Six identical pivots in a folding recliner each join two 22 mm steel tubes, coated to 22.16 mm, that lie in one plane and swing by up to about 130°, until they are nearly parallel. The bracket is welded to the first tube, which in one place stops 8 mm short of the pivot, and holds a 6 mm rivet whose axis is square to that plane and 31 mm from the first tube's axis; the second tube turns on this rivet and may end 12 mm past it, with a plug whose head stands out another 2.5 mm. The worst pivot carries 1.8 kN, the chair stands outdoors, and 600,000 brackets are needed a year.

Both tubes are the same width, so one U of sheet can serve both: its round floor wraps the first tube, and its two cheeks run on as a fork over the second. The inside is 22.8 mm wide. With 0.08 mm of powder on each face that leaves about 0.5 mm for the moving tube.

The wrap is 36 mm long and lies wholly to one side of the pivot, since one of the tubes stops short of it. With the rivet 31 mm out, the corner of the moving tube's end plug swings on a radius of at most √(14.5² + 11²) = 18 mm, and the first tube's surface is 20 mm away.

Mild steel S235, 2 mm thick, is enough: each cheek takes 0.9 kN on 6 × 2 mm, or 75 MPa. The blank is pierced and cut in a compound die, then wrapped over a mandrel. It is symmetrical, so left and right are one part.

The part in CadQuery (millimetres):

```python
"""Bracket. Wraps one tube and forks over the next: at the legs, the knees and the hips."""

import cadquery as cq

TUBE = 22
PIN_HOLE = 6.4
BRACKET_T, BRACKET_GAP, BRACKET_OFF, BRACKET_EYE = 2, 22.8, 31, 10
BRACKET_WRAP = (-40, -4)


def cheek():
    """A bracket's side, above the axis of the tube that it wraps."""
    far, near = BRACKET_WRAP
    corners = [(far, 12), (-4, BRACKET_OFF + BRACKET_EYE + 2), (BRACKET_EYE + 7, BRACKET_OFF + BRACKET_EYE - 2), (near, 6)]
    side = (
        cq.Workplane("XZ")
        .polyline([(far, 0), *corners, (near, 0)])
        .close()
        .extrude(BRACKET_T / 2, both=True)
    )
    for (x, z), radius in zip(corners, (14, 11, 10, 6)):
        side = side.edges("|Y").edges(cq.selectors.NearestToPointSelector((x, 0, z))).fillet(radius)
    return side


inner, floor = BRACKET_GAP / 2, (BRACKET_GAP - TUBE) / 2
outer = inner + BRACKET_T
bracket = (
    cq.Workplane("YZ", origin=(BRACKET_WRAP[0], 0, floor))
    .moveTo(-outer, 0)
    .threePointArc((0, -outer), (outer, 0))
    .lineTo(inner, 0)
    .threePointArc((0, -inner), (-inner, 0))
    .close()
    .extrude(BRACKET_WRAP[1] - BRACKET_WRAP[0])
)
for y in (-inner - BRACKET_T / 2, inner + BRACKET_T / 2):
    bracket = bracket.union(cheek().translate((0, y, floor)))

pin = cq.Workplane("XZ", origin=(0, 0, BRACKET_OFF)).circle(PIN_HOLE / 2).extrude(2 * outer, both=True)
result = bracket.cut(pin)
```
